The padlock of a hasp hangs in this loop, which stands on the door through a slot in the closed strap. Heights are from the door's face, lengths from the middle of the loop.

- The loop mounts in a stainless plate, 1.5 mm thick, whose top is at 5.7 mm. The plate has a 6.2 mm round hole at -12 mm, and at +12 mm a slot, 7.2 mm long and 6.2 mm wide. The hollow below is 4.2 mm deep and at least 9.4 mm wide.
- The strap, 1.5 mm thick, lies on the plate. Its slot is 33.5 × 8 mm, centred on the loop, and needs about 1 mm of clearance all round.
- Shackles of 5 to 8 mm pass across the strap, above it.
- Nothing may stand more than 30 mm off the door.
- A 500 N pull straight out must leave no lasting bend, and the loop must not work loose.
- Rain, and a padlock rubbing on it.
- 200,000 a year.

Wire suits a loop that is pulled and rubbed. I use 6 mm stainless 304, which leaves 1 mm on each side in the strap's slot. A wire former bends it once, to a 12 mm centreline radius. At 500 N the bow sees at most 250 × 12 / 21.2 = 142 MPa, well under the yield of about 230.

The top is at 26 mm. That leaves 12.8 mm above the strap, so an 8 mm shackle passes easily.

The loop is electrocoated, then riveted into the plate in one press stroke. Each leg swells to fill the 6.2 mm width of its hole. Below, it forms a head 8.5 mm across and 2.5 mm high, which stays 1.7 mm off the door. Above, it forms a shoulder 8.4 mm long and 1.2 mm high. The shoulders are no wider than the wire, so the strap passes them. They reach mostly inward, to bear past the plate's slot and still leave 1 mm at the ends of the strap's.

The part in FreeCAD (millimetres):

```python
"""Staple. Origin: on the mounting face, between the legs. Shoulders and rivet heads are upset in the plate."""

import FreeCAD as App
import Part
from FreeCAD import Vector

T = 1.5
BORE_R = 2.1
KNUCKLE_R = BORE_R + T  # also the pin's height above the mounting face
RIB_TOP = KNUCKLE_R + BORE_R  # above the mounting face
LEG_HOLE_D = 6.2  # the round hole, nearer the hinge, locates the staple
WIRE_D = 6
LEG_PITCH = 24
STAPLE_H = 26  # above the mounting face; the loop takes an 8 mm shackle
BOW_Z = STAPLE_H - (LEG_PITCH + WIRE_D) / 2
SHOULDER_L, SHOULDER_H = 8.4, 1.2  # on the rib; no wider than the wire, so that the strap passes it
SHOULDER_PITCH = LEG_PITCH - 1  # the shoulders reach inward, under the bow, to bear past the leg's slot
RIVET_D, RIVET_H, RIVET_FILLET = 8.5, 2.5, 1  # in the rib's hollow


def make_bow(z):
    """The staple's bent wire, with its legs ending at z."""
    x = LEG_PITCH / 2
    start, end = Vector(-x, 0, z), Vector(x, 0, z)
    left, top, right = Vector(-x, 0, BOW_Z), Vector(0, 0, BOW_Z + x), Vector(x, 0, BOW_Z)
    path = Part.Wire([
        Part.LineSegment(start, left).toShape(),
        Part.Arc(left, top, right).toShape(),
        Part.LineSegment(right, end).toShape(),
    ])
    profile = Part.Wire([Part.makeCircle(WIRE_D / 2, start)])
    return path.makePipeShell([profile], True, False)


def make_shoulder(x):
    """A round-ended shoulder, centred on x, standing on the rib."""
    r = WIRE_D / 2
    s = SHOULDER_L / 2 - r
    a, b = Vector(x - s, -r, RIB_TOP), Vector(x + s, -r, RIB_TOP)
    c, d = Vector(x + s, r, RIB_TOP), Vector(x - s, r, RIB_TOP)
    outline = Part.Wire([
        Part.LineSegment(a, b).toShape(),
        Part.Arc(b, Vector(x + s + r, 0, RIB_TOP), c).toShape(),
        Part.LineSegment(c, d).toShape(),
        Part.Arc(d, Vector(x - s - r, 0, RIB_TOP), a).toShape(),
    ])
    return Part.Face(outline).extrude(Vector(0, 0, SHOULDER_H))


staple = make_bow(RIB_TOP)

# Each leg: shoulder, shank swollen to the width of its hole, and head
staple = staple.multiFuse(
    [make_shoulder(x) for x in (-SHOULDER_PITCH / 2, SHOULDER_PITCH / 2)]
).removeSplitter()
for z, d, h in ((RIB_TOP, LEG_HOLE_D, T), (RIB_TOP - T, RIVET_D, RIVET_H)):
    staple = staple.multiFuse(
        [Part.makeCylinder(d / 2, h, Vector(x, 0, z - h)) for x in (-LEG_PITCH / 2, LEG_PITCH / 2)]
    ).removeSplitter()
head_z = RIB_TOP - T - RIVET_H
head_edges = [e for e in staple.Edges if e.BoundBox.ZMax < head_z + 0.1]
staple = staple.makeFillet(RIVET_FILLET, head_edges)

result = staple
Part.show(result)
```
